- Two of these, side by side, hang a guide plate under a beam. The plate steadies a 22 kg drop weight on its release hook.
- Datum: the beam's underside, 50 mm wide, of which 42 mm is flat between the rounded corners. The plate's top lies 115 mm below it. Both are stainless 316.
- The posts stand on the beam's centre line, 45 mm apart.
- The hook's fork passes 17 mm behind the rear post's axis.
- Load: at 4 g the weight pushes sideways with 0.9 kN in all, at its centre, 218 mm below the beam.
- Seawater to 3,000 m.
- Yearly need: four.

Round bar in 316, sawn square to 115 mm and welded at both ends, fills the gap between beam and plate. It needs no other machining, and it resists a push equally from every side.

The diameter is 24 mm. Sideways, the pair takes 0.9 kN x 218 mm = 196 N m at the beam, or 98 N m a post. With a section modulus of 1,357 mm3 that is 72 MPa in bending, against a yield of 205. The margin is there for the weld and for some twist, since the weight doesn't hang straight below the posts.

The same diameter leaves 9 mm of flat beam on each side for the weld, and 5 mm between the rear post and the hook's fork.

CAD program (CadQuery, mm):

```python
"""Guide post. Its lower end, on the guide plate, lies on z = 0; the beam's underside is at the top, z = 115."""

import cadquery as cq

BEAM_H = 50
RIM_Z = 370
BEAM_Z = RIM_Z - BEAM_H
DROP_TOP_Z = 192
DROP_PLAY = 3
GUIDE_POST_D = 24
GUIDE_PLATE_T = 10
GUIDE_POST_L = BEAM_Z - DROP_TOP_Z - DROP_PLAY - GUIDE_PLATE_T

post = cq.Workplane("XY").circle(GUIDE_POST_D / 2).extrude(GUIDE_POST_L)

result = post
```
